Below each motor of a large drone sits a potted speed controller that needs a dry, cool box. This part is the box without its lid. Datum: the rotor's axis, and the arm tube's axis for heights; x points outward.

- It stands on a flat clamp at z = 21, with 4.5 mm holes at (±20, ±24).
- Controller: x from -62 to 35; up to 48 mm wide inboard of x = -26 and 35 mm outboard; top at z = 36. Its heat leaves through its base, which ends at x = 19. Beyond that its underside is at z = 27.5, and the leads hang from it there.
- The lid covers x from -80 to 40 and y ±30.2, with R6 corners. It rests on four points at z = 30, over the clamp's holes, and on two at z = 38, at (-74.5, ±20), where M3 screws hold it. A foam gasket lies on the rim at z = 38.
- Leads enter from below through a 14 mm hole at x = 28.
- The motor's 160 N goes through the four M4 screws.
- Rain; 12,000 a year.

The box has to conduct heat, keep out rain and carry screw loads, and 12,000 a year pay for a die. So it is cast in A380, drilled and tapped in a jig, and painted.

Walls and floor are 2.5 mm. The controller is bonded to the floor, and its heat passes through into the clamp and the air. The walls have 2 degrees of draft outside and 2.5 inside.

Four bosses rise 9 mm from the underside to z = 30. They take the M4 screws in plain 4.5 mm holes, so lid, boss and clamp are stacked metal on metal. The 160 N, 40 N for each screw, never pulls on the thin walls. All bosses are tied to the side walls, which feeds them with metal and stiffens them.

Two taller bosses at the inboard end take the lid's M3 screws in 7 mm of thread. Below them the end slopes at 45 degrees, where the controller doesn't reach.

The part in CadQuery (millimetres):

```python
"""ESC case."""

import math
import cadquery as cq

CAST_DRAFT = 2
CLEAR = {2.2: 2.6, 3: 3.4, 4: 4.5, 5: 5.5}  # clearance holes
PITCH = {3: 0.5, 4: 0.7, 5: 0.8}
POD_FLANGE = (17, 21)
POD_BOLTS = [(x, y) for x in (-20, 20) for y in (-24, 24)]
POD_CABLE_X, POD_CABLE_HOLE = 28, 14
CASE_X, CASE_HALF, CASE_TOP, CASE_WALL, CASE_CORNER, CASE_CHIN = (-80, 40), 30.2, 38, 2.5, 6, 10
CASE_BOTTOM = POD_FLANGE[1]
CASE_BOSS_TOP = 30
LID_SCREWS, LID_THREAD = [(-74.5, y) for y in (-20, 20)], 7


def slope(degrees):
    return math.tan(math.radians(degrees))


def tapped_hole(d, depth):
    """A blind thread from z = 0 downward, with its tap drill three pitches deeper."""
    r, floor = (d - PITCH[d]) / 2, -depth - 3 * PITCH[d]
    return (
        cq.Workplane("XZ")
        .polyline([(0, 0), (d / 2, 0), (d / 2, -depth), (r, -depth), (r, floor), (0, floor - r * slope(31))])
        .close()
        .revolve(360, (0, 0), (0, 1))
    )


def facing_down(x, z):
    return cq.Workplane(cq.Plane(origin=(x, 0, z), xDir=(1, 0, 0), normal=(0, 0, -1)))


def case_outline(inset=0):
    return (
        cq.Sketch()
        .rect(CASE_X[1] - CASE_X[0] - 2 * inset, 2 * (CASE_HALF - inset))
        .vertices()
        .fillet(CASE_CORNER - inset)
    )


def case_skin(wall=0):
    skin = (
        facing_down(sum(CASE_X) / 2, CASE_TOP)
        .placeSketch(case_outline(wall))
        .extrude(CASE_TOP - CASE_BOTTOM - wall, taper=CAST_DRAFT + 0.5 * bool(wall))
    )
    foot = CASE_X[0] + CASE_CHIN + CASE_BOTTOM + wall * math.sqrt(2)  # where the 45 degree chin meets z = 0
    chin = (
        cq.Workplane("XZ")
        .polyline([(foot, 0), (foot - 60, 60), (foot - 60, 0)])
        .close()
        .extrude(2 * CASE_HALF, both=True)
    )
    skin = skin.cut(chin)
    if wall:
        skin = skin.faces("<Z").edges().fillet(1)
    return skin


def esc_case_casting():
    case = case_skin().cut(case_skin(CASE_WALL))
    # screw bosses, tied to the walls
    bosses = cq.Workplane("XY")
    for spots, top in ((POD_BOLTS, CASE_BOSS_TOP), (LID_SCREWS, CASE_TOP)):
        bosses = bosses.union(
            facing_down(0, top)
            .pushPoints([(x, y + math.copysign(4, y)) for x, y in spots])
            .slot2D(8 + 7, 7, 90)
            .extrude(top - CASE_BOTTOM, taper=-CAST_DRAFT - 0.5)
        )
    return case.union(bosses.intersect(case_skin(CASE_WALL / 2)))


holes = (
    cq.Workplane("XY", origin=(0, 0, CASE_BOTTOM))
    .pushPoints(POD_BOLTS)
    .circle(CLEAR[4] / 2)
    .pushPoints([(POD_CABLE_X, 0)])
    .circle(POD_CABLE_HOLE / 2)
    .extrude(CASE_BOSS_TOP - CASE_BOTTOM)
)
case = esc_case_casting().cut(holes)
for x, y in LID_SCREWS:
    case = case.cut(tapped_hole(3, LID_THREAD).translate((x, y, CASE_TOP)))

result = case
```
